The forearm of a toy-robot camera ends in a closed hand, a separate piece in a contrasting colour. With x outward from the robot's centre plane, y forward and z upward from the shoulder's axis, the forearm's end face lies at z -42.8. It has an opening 7.3 mm wide and 8.9 mm deep, centred at x 37.8, in a floor 1.8 mm thick, with a hollow at least 10 mm wide above. The forearm is made in a front and a rear half, which close round this piece. The front half also has a slot for a thumb, 11.2 x 4.2 mm, centred at x 33.4, z -43, rising outward at 40° and open to y 10.2. People may lift the robot by this hand, which puts 10 N on it, and it strikes the head when the arm is swung too far. 100,000 a year are needed.

The forearm closes in halves, so the fist needs only a headed wrist and no fastener. The neck is 7.2 x 8.8 mm and its head 9.2 mm wide. A rectangular neck also keeps the hand from turning. The head rests on the floor by 0.95 mm on each side, but the thumb's slot takes away the front half of the inner ledge; 10 N over 0.95 x (8.8 + 4.4) mm is 0.8 MPa.

It is injection moulded in black ABS, so the colour can't wear off where it strikes the head. A solid fist of 12.6 x 14.6 mm would sink as it cools. A hollow of about 4.2 x 5.6 mm therefore runs down through the wrist to 2.4 mm from the knuckles, where the forearm hides its mouth. It leaves about 1.5 mm of wall in the neck, but up to 4.7 mm at the hand's sides and 7.4 mm through the thumb's root, where ABS is best kept under about 3.5 mm. The hand will therefore still sink somewhat. To keep this small, the gate must lie in the hand and not in the thin neck, and the pressure must be held until the gate freezes.

Three grooves, 0.5 mm deep, part the four fingers, and three shallow cuts mark their joints. The thumb stands forward and lies across the wrist in the forearm's slot with 0.1 mm round it. Two slides in the mould free the shape.

The model, in CadQuery:

```python
"""Right fist."""

import math
import cadquery as cq

DRAFT = 0.6
WRIST_Z, WRIST_X = -42.8, 37.8
FIST_X, FIST_DEPTH, FIST_L, FINGER_JOINTS = (31, 43.6), 14.6, 7.4, (33.8, 37, 40.2)
WRIST_NECK, WRIST_HEAD, WRIST_L = (7.2, 8.8), 9.2, (1.9, 3.3)
THUMB_AT, THUMB, THUMB_ANGLE, THUMB_Y = (33.4, -43), (11, 4), 40, (4, 10.2)
LEAN = math.tan(math.radians(DRAFT))


def rib(width, height, length):
    """A rib that widens from its tip by the draft."""
    grow = LEAN * length
    return (
        cq.Workplane("XY")
        .workplane(offset=-length, invert=True)
        .rect(width + 2 * grow, height + 2 * grow)
        .extrude(length, taper=DRAFT)
    )


def under_thumb():
    beside = cq.Workplane("XY", origin=(FIST_X[0] + 0.5 - 5, THUMB_Y[0] - 5, THUMB_AT[1])).box(10, 10, 20)
    above = cq.Workplane("XY", origin=(FIST_X[0], THUMB_Y[0] - 5, WRIST_Z + WRIST_L[1])).box(
        20, 10, 10, centered=(True, True, False)
    )
    return beside.union(above)


def thumb():
    angle = math.radians(THUMB_ANGLE)
    plane = cq.Plane(
        origin=(THUMB_AT[0], 0, THUMB_AT[1]),
        xDir=(math.cos(angle), 0, math.sin(angle)),
        normal=(0, 1, 0),
    )
    outline = cq.Sketch().rect(*THUMB).vertices().fillet(0.8).reset()
    return (
        cq.Workplane(plane)
        .placeSketch(outline)
        .extrude(THUMB_Y[1], taper=DRAFT)
        .faces(">Y")
        .edges()
        .chamfer(0.5)
        .cut(under_thumb())
    )


def fist_hollow():
    return rib(4.2, 5.6, 30).translate((WRIST_X, 0, WRIST_Z - FIST_L + 2.4))


def make_right_fist():
    top, end = WRIST_Z - 0.1, WRIST_Z - FIST_L
    outline = cq.Wire.makePolygon(
        [
            cq.Vector(FIST_X[0], 0, top),
            cq.Vector(FIST_X[0] + 0.4, 0, end),
            cq.Vector(FIST_X[1] - 1.4, 0, end),
            cq.Vector(FIST_X[1], 0, top - 2.4),
            cq.Vector(FIST_X[1], 0, top),
        ],
        close=True,
    )
    side = outline.fillet2D(2.6, cq.Workplane(obj=outline).vertices("<Z").vals())
    fist = (
        cq.Workplane("XZ")
        .add(side)
        .toPending()
        .extrude(FIST_DEPTH / 2, taper=1)
        .mirror("XZ", union=True)
        .faces("<Y or >Y")
        .edges("not >Z")
        .chamfer(0.8)
    )

    # the grooves between the fingers
    core = (
        cq.Workplane("XZ")
        .add(side)
        .toPending()
        .offset2D(-0.5)
        .extrude(FIST_DEPTH)
        .translate((0, FIST_DEPTH / 2, 0))
    )
    grooves = (
        cq.Workplane("XY", origin=(WRIST_X, 0, end + 3.4 - 3))
        .rarray(1, FIST_DEPTH / 4.2, 1, 3)
        .box(20, 0.7, 6)
        .cut(core)
    )
    joints = (
        cq.Workplane("XY", origin=(0, 0, end))
        .pushPoints([(x, 0) for x in FINGER_JOINTS])
        .box(0.7, FIST_DEPTH, 0.8)
    )
    fist = fist.cut(grooves).cut(joints)

    # the wrist, whose head the forearm closes over
    neck = (
        cq.Workplane("XZ", origin=(WRIST_X, 0, WRIST_Z))
        .center(0, (WRIST_L[1] - 0.5) / 2)
        .rect(WRIST_NECK[0], WRIST_L[1] + 0.5)
        .extrude(WRIST_NECK[1] / 2, taper=DRAFT)
    )
    head = (
        cq.Workplane("XZ", origin=(WRIST_X, 0, WRIST_Z))
        .center(0, (WRIST_L[0] + WRIST_L[1]) / 2)
        .rect(WRIST_HEAD, WRIST_L[1] - WRIST_L[0])
        .extrude(WRIST_NECK[1] / 2, taper=DRAFT)
    )
    wrist = neck.union(head).mirror("XZ", union=True)

    return fist.union(wrist).union(thumb()).cut(fist_hollow())


result = make_right_fist()
```
